Under a chilli cutter's rotor, this piece holds food against the blades and lets only small bits fall. Origin: middle of the rotor on its axis, x along the axis, z up.

- Twelve blades, 0.6 mm thick and 4 mm apart, centred on x 0, sweep a 41.7 mm circle. Their edges come no nearer the axis than 8.55 mm. Each may stand 0.55 mm off its place. Discs of 15 mm diameter lie between them.
- End walls stand at x ±25.75. Side walls have outer faces at y ±28.25 and end 1 mm above the axis.
- Four lugs at x ±18 ramp out from the side walls, from nothing at z 6.3 to 0.8 mm at their flat tops at z 8.5. They are 8.4 mm wide at −x and 7.6 mm at +x. Stops lie above z 11.
- Nothing over 3 mm thick may pass.
- A jammed nut presses down with 96 N at a blade's tip, and with 192 N halfway in.
- Removable by hand. Room: y ±38, down to z −25, and only x ±23 beyond y ±36.
- 100,000 a year; hot water and salt.

The comb must be stiff under a nut yet spring off by hand, so it is hard 301 spring strip, 0.8 mm thick, made in a progressive die.

Twelve slots 2.1 mm wide size the bits. They leave 0.75 mm beside each blade, more than its 0.55 mm error. The bars between are 1.9 mm wide. A nut should bear on about three, and their strength at 192 N is doubtful and must be tested.

The strip forms a trough of 8.2 mm radius about the axis. That clears the discs by 0.7 mm and lies inside the blades' nearest edge, so they never leave their slots. Sides rising at 18° lead food back to the middle.

Two legs go up outside the walls, with windows 8.6 mm wide that snap over the lugs. The 8.4 mm pair sets the comb endwise to 0.1 mm. An ear hangs outside each leg; pinching the two together spreads the legs off the lugs.

CAD program (CadQuery, mm):

```python
"""Comb."""

from math import cos, hypot, radians, sin, sqrt, tan
import cadquery as cq

BODY = 80
AXIS_DOWN = 11
THROAT = 51.5
CHEEK = 2.5
LUG_X = 18
LUG_DOWN = 2.5
LUG_H = 2.2
LUG_W = 8.4
BLADES = 12
PITCH = 4
BLADE_L, BLADE_W, BLADE_R = 45, 18.5, 1  # a rhombus so wide that it never leaves its slot in the comb
SPACER = 15
FLOAT = 0.1
COMB_T, COMB_SLOT, COMB_SLOPE, COMB_BEND = 0.8, 2.1, 18, 3.2
EAR_W, EAR_L, EAR_OUT, EAR_RELIEF = 14, 34, 9, 1.5  # pinching the two ears spreads the comb off its lugs for washing
ON_Z = (True, True, False)


def taper(height, angle):
    return height * tan(radians(angle))


THROAT_OUT = THROAT + 2 * CHEEK
SWEEP = BLADE_L - 2 * BLADE_R * (hypot(1, BLADE_L / BLADE_W) - 1)
COMB_W, TROUGH, COMB_TOP = THROAT - 0.6, SPACER / 2 + 0.7, AXIS_DOWN - 0.2
SLOT_RUN = sqrt((SWEEP / 2 + 1.5) ** 2 - TROUGH**2)  # along each slope of the comb
COMB_WINDOW = (LUG_W + 2 * FLOAT, AXIS_DOWN - LUG_DOWN - LUG_H - 0.3, LUG_H + 0.3)  # width, lower edge, height
EAR_ROOT = COMB_TOP - COMB_BEND - 2 * COMB_T


def comb_block(thickness):
    """The comb's inside, grown by a thickness: down one leg, under the spacers and up the other."""
    y, trough = THROAT_OUT / 2 + thickness, TROUGH + thickness
    slope = radians(COMB_SLOPE)
    knee = taper(y, COMB_SLOPE) - trough / cos(slope)
    return (
        cq.Workplane("YZ")
        .moveTo(-y, COMB_TOP)
        .lineTo(-y, knee)
        .lineTo(-trough * sin(slope), -trough * cos(slope))
        .threePointArc((0, -trough), (trough * sin(slope), -trough * cos(slope)))
        .lineTo(y, knee)
        .lineTo(y, COMB_TOP)
        .close()
        .extrude(COMB_W / 2, both=True)
        .edges("|X and (<Y or >Y)")
        .edges("<Z")
        .fillet(COMB_BEND + thickness)
    )


def comb_ear():
    """Turns outward from the top of a leg and hangs down past the blades."""
    y, low = THROAT_OUT / 2, COMB_TOP - EAR_L
    on_yz = (True, False, False)
    outside = (
        cq.Workplane(origin=(0, y, low))
        .box(EAR_W, EAR_OUT, EAR_L, centered=on_yz)
        .edges("|X and >Z")
        .fillet(COMB_BEND + COMB_T)
    )
    inside = (
        cq.Workplane(origin=(0, y + COMB_T, low))
        .box(EAR_W, EAR_OUT - 2 * COMB_T, EAR_L - COMB_T, centered=on_yz)
        .edges("|X and >Z")
        .fillet(COMB_BEND)
    )
    below_root = cq.Workplane(origin=(0, y, low)).box(EAR_W, COMB_T, EAR_ROOT - low, centered=on_yz)
    return outside.cut(inside).cut(below_root).edges("|Y and <Z").fillet(EAR_W / 3)


width, z, height = COMB_WINDOW
comb = comb_block(COMB_T).cut(comb_block(0))

# the slots of one slope, up to the middle of the comb
tilt = radians(COMB_SLOPE)
slots = (
    cq.Workplane(cq.Plane(origin=(0, 0, 0), xDir=(1, 0, 0), normal=(0, -sin(tilt), cos(tilt))))
    .rarray(PITCH, 1, BLADES, 1)
    .slot2D(2 * SLOT_RUN, COMB_SLOT, 90)
    .extrude(-SPACER)
    .intersect(cq.Workplane().box(BODY, BODY, BODY, centered=(True, False, True)))
)
comb = comb.cut(slots).cut(slots.mirror("XZ"))

windows = (
    cq.Workplane(origin=(0, 0, z))
    .rarray(2 * LUG_X, THROAT_OUT, 2, 2)
    .rect(width, 3)
    .extrude(height)
)
ear_gap = cq.Workplane(origin=(0, 0, EAR_ROOT)).box(EAR_W + 2 * EAR_RELIEF, BODY, AXIS_DOWN, centered=ON_Z)
comb = comb.cut(windows).cut(ear_gap)

ear = comb_ear()
comb = comb.union(ear).union(ear.rotate((0, 0, 0), (0, 0, 1), 180))

result = comb
```
